- Central body of a 24 V robot servo, between two covers at z 0 and 20.5 mm. Datum: lower joint face, centre of the 40 x 20 footprint.
- Four M2 case screws pass at (±17.7, ±7.7).
- Motor: 16 x 20, axis x 8.5, front face z 16.3, 6 mm boss, M1.6 threads at y ±6; its 3.84 mm pinion ends at z 20.7.
- Output bearing 6 x 12 x 3: x -10, top z 19.3. A 5.8 mm magnet carrier hangs from the shaft through it, down to z 8.7, over an encoder chip on the board that reaches z 7.65.
- Bushes, 3.5 mm shank: x 1, seat face z 19.3; x 10, seat face z 25.3, inside a gear hub of 8.4 mm bore.
- A 12.4 mm wheel turns about x 1, z 19.6 to 20.7; one of 14.4 mm about x 10, z 20.8 to 22.3; one of 17.6 mm about x -10, from z 22.6 up.
- Top cover's cavity: slot of radius 9 between x ±10, sealed against dust.
- Board: top z 5.9, M2 screws at (-3.4, ±5.1); 12.4 mm socket facing -x, up to z 4.9.
- Bottom cover walls: 1 mm, with bosses of radius 2.1 round the case screws.
- About 200 N at x -10 and x 1; 12.7 W of heat.
- 1,500 a year.

Every gear axis and the motor meet in this piece, so the bearing and bush seats are cut from above in one clamping; the motor chamber and board bay follow from below. 6061-T6, milled and anodised, carries the heat and needs no tool at 1,500 a year.

- The motor bore is 16.1 mm, leaving 0.05 all round for heat-conducting paste and 1.95 mm of side wall, 1.55 under the grooves. Four cooling grooves, 0.4 deep, wrap each end.
- The bush at x 10 stands over the motor pinion, so a 7.8 mm post carries it. It clears the gear hub by 0.3 mm and is cut away where the wheel about x 1 turns.
- A 1.4 mm spigot of radius 8.97 centres the top cover and holds an O-ring in a 0.8 x 0.45 groove.
- Below, a 1 mm lip enters the bottom cover.
- The socket window would leave 0.2 mm of skin beside two screw holes, so 2 mm slits open them.

CAD program (build123d, mm):

```python
"""Middle case. Names that end in _Z or _z are heights above the servo's base; the part's own z 0 lies at LOWER_SEAM_Z."""

import math
from typing import NamedTuple
from build123d import *

CASE_L, CASE_W, CORNER_R = 40, 20, 0.7
LOWER_SEAM_Z = 9.5
UPPER_SEAM_Z = 30
OUTPUT_X = -10
FIN_GROOVES, FIN_Z, FIN_PITCH, FIN_W, FIN_DEPTH = 4, 15.1, 3.5, 1, 0.4  # cooling grooves, from the lowest one's lower edge
FIN_END_MOTOR, FIN_END_OUTPUT, FIN_STEP, FIN_CUTTER_D = 0.9, -17.2, 2.55, 10  # where the lowest ends on the long sides
FIN_RUN_OUT = math.sqrt(FIN_DEPTH * (FIN_CUTTER_D - FIN_DEPTH))
SCREW_X = 17.7
SCREW_Y = 7.7
SCREWS = [(sx * SCREW_X, sy * SCREW_Y) for sx in (-1, 1) for sy in (-1, 1)]
PITCH = {1.6: 0.35, 2: 0.4, 3: 0.5}
M1_6, M2, M3 = PITCH
M2_CLEAR, M1_6_CLEAR = 2.2, 1.8
LEAD_IN, SMALL_LEAD_IN = 0.3, 0.2


class Gear(NamedTuple):
    module: float
    teeth: int
    shift: float
    thinned: float  # its half of the mesh's backlash

    @property
    def pitch_d(self):
        return self.module * self.teeth

    @property
    def tip_d(self):
        return self.pitch_d + 2 * self.module * (1 + self.shift)

    @property
    def root_d(self):
        return self.pitch_d - 2 * self.module * (DEDENDUM - self.shift)


SHIFT = 0.4
FREE, CLOSE = 0.02, 0.015  # teeth are thinned less toward the output: with the journals' play, half a degree at the horn
DEDENDUM = 1.25
MOTOR_PINION, FIRST_WHEEL = Gear(0.3, 10, SHIFT, CLOSE), Gear(0.3, 40, -SHIFT, FREE)
SECOND_PINION, THIRD_WHEEL = Gear(0.4, 10, SHIFT, CLOSE), Gear(0.4, 35, -SHIFT, CLOSE)
THIRD_PINION, OUTPUT_WHEEL = Gear(0.5, 10, SHIFT, CLOSE), Gear(0.5, 34, -SHIFT, CLOSE)
CENTRE_X = OUTPUT_X + (THIRD_PINION.pitch_d + OUTPUT_WHEEL.pitch_d) / 2
SECOND_X = CENTRE_X + (SECOND_PINION.pitch_d + THIRD_WHEEL.pitch_d) / 2
MOTOR_X = CENTRE_X + (MOTOR_PINION.pitch_d + FIRST_WHEEL.pitch_d) / 2
SEAT_D, SEAT_PILOT_D, SEAT_DEPTH, SEAT_REAMED = 3.5, 3.3, 2.5, 2
WELL_Z, DECK_Z, RIM_Z, BRIDGE_Z = 28.8, 30, 31.4, 34.8  # middle case
WALL = 1
SPIGOT_PLAY = 0.03
GEAR_ROOM_R = CASE_W / 2 - WALL
DECK_R = 7.75
WELL_R = 6.4
BRIDGE_R = 3.9
SCREW_BOSS_R = 2.1
TRAY_R = 1.7
LIP_H, LIP_PLAY, LIP_END_X, BAY_INSET, BAY_R = 1, 0.05, -16.2, 0.85, 2.1
BAY_END_X, BAY_TOP_Z, POST_R = -0.4, 24.8, 2.3
BOARD_THREAD_L = 4.8
WINDOW_PLAY, WINDOW_END_X = 0.2, -15  # the sockets' window in the output end
WINDOW_SLIT_W = 2  # opens the two screw holes beside the window, so that no skin is left between them
BEARING_W = 3
SHOULDER_BORE_D = 10.4
BEARING_SEAT_D = 11.99
RING_RELIEF = 0.15
SHAFT_HOLE_D = 6.3
SEAL_GROOVE_W = 0.8
SEAL_GROOVE_DEPTH = 0.45
MOTOR_D = 16
MOTOR_Z = 25.8
MOTOR_PLAY = 0.1
MOTOR_BOSS_D = 6
MOTOR_BOSS_H = 1
MOTOR_HOLE_Y = 6
MOTOR_SCREW_Z = 28.4
COUNTERBORE_D = 3.4
PINION_ROOM_D = 4.8
PINION_ROOM_Z = 30.7
BOARD_T = 1
DRIVE_BOARD_Z = 3.4
SPACER_L = 10
SENSOR_BOARD_Z = DRIVE_BOARD_Z + BOARD_T + SPACER_L
POST_X, POST_Y = -3.4, 5.1
POSTS = [(POST_X, -POST_Y), (POST_X, POST_Y)]
BUS_W = 12.4
UP = (Align.CENTER, Align.CENTER, Align.MIN)
DOWN = (Align.CENTER, Align.CENTER, Align.MAX)


def footprint(inset=0):
    with BuildSketch() as outline:
        RectangleRounded(CASE_L - 2 * inset, CASE_W - 2 * inset, CORNER_R - inset)
    return outline.sketch


def stadium(r, x0=OUTPUT_X, x1=SECOND_X):
    """A slot of radius r between two axes."""
    with BuildSketch() as outline:
        with Locations(((x0 + x1) / 2, 0)):
            SlotCenterToCenter(x1 - x0, 2 * r)
    return outline.sketch


def well():
    """Round the lower bearing and the first wheel, which it centres until the third gear's journal is through."""
    with BuildSketch() as outline:
        with Locations((OUTPUT_X, 0), (CENTRE_X, 0)):
            Circle(WELL_R)
    return outline.sketch


def room(inset, corner_r, end_x=None, ledge=0):
    """The inside of the lower case, clear of the screw bosses; end_x ends it short of the motor, and a ledge narrows it."""
    x0, x1 = -CASE_L / 2 + WALL + inset, CASE_L / 2 - WALL - inset if end_x is None else end_x
    with BuildSketch() as outline:
        with Locations(((x0 + x1) / 2, 0)):
            Rectangle(x1 - x0, CASE_W - 2 * (WALL + inset + ledge))
        with Locations(*SCREWS):
            Circle(SCREW_BOSS_R + inset, mode=Mode.SUBTRACT)
        fillet(outline.vertices(), corner_r)
    return outline.sketch


def lip_outline():
    with BuildSketch() as outline:
        add(room(LIP_PLAY, TRAY_R))
        with Locations((LIP_END_X, 0)):
            Rectangle(CASE_L, CASE_W, align=(Align.MAX, Align.CENTER), mode=Mode.SUBTRACT)
    return outline.sketch


def lower_bay():
    return room(BAY_INSET, BAY_R, BAY_END_X)


def upper_bay():
    """The room above the sensor board, between and beside its two posts."""
    post_face_x, gap = POST_X - POST_R, 2 * (POST_Y - POST_R)
    with BuildSketch() as outline:
        add(room(BAY_INSET, BAY_R, post_face_x))
        with Locations((BAY_END_X, 0)):
            RectangleRounded(BAY_END_X - OUTPUT_X, gap, BAY_R, align=(Align.MAX, Align.CENTER))
    return outline.sketch


def window():
    with BuildSketch() as outline:
        with Locations((WINDOW_END_X, 0)):
            Rectangle(CASE_L / 2, BUS_W + 2 * WINDOW_PLAY, align=(Align.MAX, Align.CENTER))
    return outline.sketch


def window_slits():
    with BuildSketch() as outline:
        with Locations((-SCREW_X, 0)):
            SlotCenterToCenter(2 * SCREW_Y, WINDOW_SLIT_W, rotation=90)
    return outline.sketch


def fin_ends(k):
    """Where the cutter of groove k, counted from below, stops on the long sides: output end, motor end."""
    return FIN_END_OUTPUT + k * FIN_STEP - FIN_RUN_OUT, FIN_END_MOTOR + k * FIN_STEP + FIN_RUN_OUT


def fin_groove(k):
    """A groove round each end of the case, running out on the cutter's radius."""
    x0, x1 = fin_ends(k)
    with BuildSketch() as outline:
        add(footprint(-FIN_DEPTH))
        add(footprint(FIN_DEPTH), mode=Mode.SUBTRACT)
        with Locations(((x0 + x1) / 2, 0)):
            Rectangle(x1 - x0, 2 * CASE_W, mode=Mode.SUBTRACT)
            with GridLocations(x1 - x0, CASE_W - 2 * FIN_DEPTH + FIN_CUTTER_D, 2, 2):
                Circle(FIN_CUTTER_D / 2)
    return outline.sketch


def lead_in(d, size):
    """The cone that a countersink takes from a mouth at z = 0, for a hole that runs down."""
    return Solid.make_cone(d / 2, d / 2 + size, size, Plane.XY.offset(-size))


def motor_bores():
    """The middle case's stepped bore: (diameter, height of its end)."""
    return [(MOTOR_D + MOTOR_PLAY, MOTOR_Z), (MOTOR_BOSS_D, MOTOR_Z + 2 * MOTOR_BOSS_H), (PINION_ROOM_D, PINION_ROOM_Z)]


level = lambda z: Plane.XY.offset(z - LOWER_SEAM_Z)
at = lambda x, y, z: (x, y, z - LOWER_SEAM_Z)
lip_z, spigot_r = LOWER_SEAM_Z - LIP_H, GEAR_ROOM_R - SPIGOT_PLAY
with BuildPart() as case:
    extrude(footprint(), UPPER_SEAM_Z - LOWER_SEAM_Z)
    for k in range(FIN_GROOVES):
        extrude(level(FIN_Z + k * FIN_PITCH) * fin_groove(k), FIN_W, mode=Mode.SUBTRACT)
    # Spigot for the top cover, on an O-ring groove
    extrude(level(UPPER_SEAM_Z) * stadium(spigot_r - SEAL_GROOVE_DEPTH), SEAL_GROOVE_W)
    extrude(level(UPPER_SEAM_Z + SEAL_GROOVE_W) * stadium(spigot_r), RIM_Z - UPPER_SEAM_Z - SEAL_GROOVE_W)
    chamfer(case.edges().group_by(Axis.Z)[-1], SMALL_LEAD_IN)
    # Gear deck, the bridge that carries the second gear over the motor pinion, and the first wheel's well
    extrude(level(DECK_Z) * stadium(DECK_R), RIM_Z - DECK_Z, mode=Mode.SUBTRACT)
    with Locations(at(SECOND_X, 0, DECK_Z)):
        Cylinder(BRIDGE_R, BRIDGE_Z - DECK_Z, align=UP)
    extrude(level(WELL_Z) * well(), BRIDGE_Z - WELL_Z, mode=Mode.SUBTRACT)
    # Bearing seat and relief, over a lip that keeps the grease from the boards
    with Locations(at(OUTPUT_X, 0, WELL_Z)):
        Cylinder(BEARING_SEAT_D / 2, BEARING_W, align=DOWN, mode=Mode.SUBTRACT)
        Cylinder(SHOULDER_BORE_D / 2, BEARING_W + RING_RELIEF, align=DOWN, mode=Mode.SUBTRACT)
        Cylinder(SHAFT_HOLE_D / 2, WELL_Z - BAY_TOP_Z, align=DOWN, mode=Mode.SUBTRACT)
        add(lead_in(BEARING_SEAT_D, LEAD_IN), mode=Mode.SUBTRACT)
    with Locations(at(CENTRE_X, 0, WELL_Z), at(SECOND_X, 0, BRIDGE_Z)):
        Cylinder(SEAT_PILOT_D / 2, SEAT_DEPTH, align=DOWN, mode=Mode.SUBTRACT)
        Cylinder(SEAT_D / 2, SEAT_REAMED, align=DOWN, mode=Mode.SUBTRACT)
        add(lead_in(SEAT_D, SMALL_LEAD_IN), mode=Mode.SUBTRACT)
    # Lip for the bottom cover
    extrude(level(lip_z) * lip_outline(), LIP_H)
    chamfer(case.edges().group_by(Axis.Z)[0], SMALL_LEAD_IN)
    # Motor chamber, the pilot for its boss, and the pinion's room, which opens into the well
    with Locations(Location(at(MOTOR_X, 0, lip_z), (180, 0, 0))):
        for d, z in motor_bores():
            Cylinder(d / 2, z - lip_z, align=DOWN, mode=Mode.SUBTRACT)
        add(lead_in(MOTOR_D + MOTOR_PLAY, LEAD_IN), mode=Mode.SUBTRACT)
    with Locations(*[at(MOTOR_X, y, DECK_Z) for y in (-MOTOR_HOLE_Y, MOTOR_HOLE_Y)]):
        Cylinder(COUNTERBORE_D / 2, DECK_Z - MOTOR_SCREW_Z, align=DOWN, mode=Mode.SUBTRACT)
        Cylinder(M1_6_CLEAR / 2, DECK_Z - MOTOR_Z, align=DOWN, mode=Mode.SUBTRACT)
    # Board bay with two tapped posts, and the upper socket's window
    post_z = SENSOR_BOARD_Z + BOARD_T
    extrude(level(lip_z) * lower_bay(), post_z - lip_z, mode=Mode.SUBTRACT)
    extrude(level(lip_z) * offset(lower_bay(), SMALL_LEAD_IN, mode=Mode.PRIVATE), SMALL_LEAD_IN, taper=45, mode=Mode.SUBTRACT)
    extrude(level(post_z) * upper_bay(), BAY_TOP_Z - post_z, mode=Mode.SUBTRACT)
    for opening in (window(), window_slits()):
        extrude(level(lip_z) * opening, SENSOR_BOARD_Z + WINDOW_PLAY - lip_z, mode=Mode.SUBTRACT)
    with Locations(*[at(x, y, post_z) for x, y in POSTS]):
        Cylinder(M2 / 2, BOARD_THREAD_L, align=UP, mode=Mode.SUBTRACT)
        Cylinder((M2 - PITCH[M2]) / 2, BOARD_THREAD_L + 3 * PITCH[M2], align=UP, mode=Mode.SUBTRACT)
    with Locations(*SCREWS):
        Cylinder(M2_CLEAR / 2, UPPER_SEAM_Z - LOWER_SEAM_Z, align=UP, mode=Mode.SUBTRACT)

result = case.part
```
